We need the outer race of a ball bearing that is bent oval in service. It sits in a thin toothed cup of 61.3 mm bore, on a seat 9 mm wide that sharp edges would damage.

Inside run 23 balls of 5.556 mm on a 53.25 mm pitch circle, in the ring's mid-plane. The inner raceway is 47.67 mm across its groove's bottom, and free play must be 0.045 mm on the diameter. The inner ring's lands are 48.3 mm across. The last balls are pushed in between the lands with this ring warmed to 120 °C and sprung aside, so every tenth of groove depth costs force there.

The oval stands 0.265 mm out and in from round and passes every point twice a turn, at up to 5,600 rpm. Thrust reaches 320 N either way. A cage turns inside, 28.0 mm in outer radius, and can shift 0.22 mm. Grease, 0 to 80 °C. Yearly need: 4,000.

Bending without end decides the wall. At 1.55 mm the stress is 210,000 × 0.775 × 3 × 0.265 / 29.9² = 145 MPa, which 100Cr6 at 60 HRC carries easily; twice the wall would double it. The lands then lie at 29.1 mm radius, clear of the shifted cage even where the oval comes in.

The raceway's diameter follows from the inner one: 47.67 + 2 × 5.556 + 0.045 = 58.83 mm. Its arc has a 2.9 mm radius, 0.52 of the ball. At 0.31 mm deep it gives a shoulder 27 degrees up the arc for the thrust, while the rings need to part by only 0.61 mm for the last ball.

The ring is turned from tube, quenched in a die to keep it round, then ground outside and in the groove. Corners of 0.4 mm radius protect the cup; the inner edges have 0.2 mm chamfers.

The part in FreeCAD (millimetres):

```python
"""Outer ring."""

import math

import FreeCAD as App
import Part
from FreeCAD import Vector

BEARING_BORE, BEARING_D = 45.2, 61.3  # the outside goes into the flexspline
OUTER_W = 9
RING_WALL, RING_CORNER, RING_CHAMFER = 1.55, 0.4, 0.2  # the lands are low enough for the rings to spring over the last ball
BALL_D = 5.556
GROOVE_R = 2.9  # 0.52 of the ball
INTERFERENCE = 0.03  # of the cam in the inner ring; it holds the thrust away from the shoulder
RUNNING_PLAY = 0.015
RADIAL_PLAY = RUNNING_PLAY + INTERFERENCE  # before the cam stretches the inner ring
PITCH_R = (BEARING_BORE + BEARING_D) / 4
OUTER = 1


def groove_centre(side):
    """Radius on which the centre of a raceway's arc lies."""
    return PITCH_R + side * (BALL_D / 2 + RADIAL_PLAY / 4 - GROOVE_R)


seat_d = BEARING_D
width = OUTER_W
side = OUTER

seat_r = seat_d / 2
land_r = seat_r - side * RING_WALL
corner_r = seat_r - side * RING_CORNER  # radius of the corner arcs' centres
chamfer_r = land_r + side * RING_CHAMFER
top = width / 2
corner_z = top - RING_CORNER
chamfer_z = top - RING_CHAMFER
corner_mid = RING_CORNER * math.sqrt(0.5)
groove_z = math.sqrt(GROOVE_R**2 - (land_r - groove_centre(side))**2)  # where the groove meets the land

section = Part.Wire([
    Part.makeLine(Vector(land_r, 0, -chamfer_z), Vector(chamfer_r, 0, -top)),
    Part.makeLine(Vector(chamfer_r, 0, -top), Vector(corner_r, 0, -top)),
    Part.Arc(
        Vector(corner_r, 0, -top),
        Vector(corner_r + side * corner_mid, 0, -corner_z - corner_mid),
        Vector(seat_r, 0, -corner_z),
    ).toShape(),
    Part.makeLine(Vector(seat_r, 0, -corner_z), Vector(seat_r, 0, corner_z)),
    Part.Arc(
        Vector(seat_r, 0, corner_z),
        Vector(corner_r + side * corner_mid, 0, corner_z + corner_mid),
        Vector(corner_r, 0, top),
    ).toShape(),
    Part.makeLine(Vector(corner_r, 0, top), Vector(chamfer_r, 0, top)),
    Part.makeLine(Vector(chamfer_r, 0, top), Vector(land_r, 0, chamfer_z)),
    Part.makeLine(Vector(land_r, 0, chamfer_z), Vector(land_r, 0, groove_z)),
    Part.Arc(
        Vector(land_r, 0, groove_z),
        Vector(groove_centre(side) + side * GROOVE_R, 0, 0),
        Vector(land_r, 0, -groove_z),
    ).toShape(),
    Part.makeLine(Vector(land_r, 0, -groove_z), Vector(land_r, 0, -chamfer_z)),
])
ring = Part.Face(section).revolve(Vector(0, 0, 0), Vector(0, 0, 1), 360)

result = ring
Part.show(result)
```
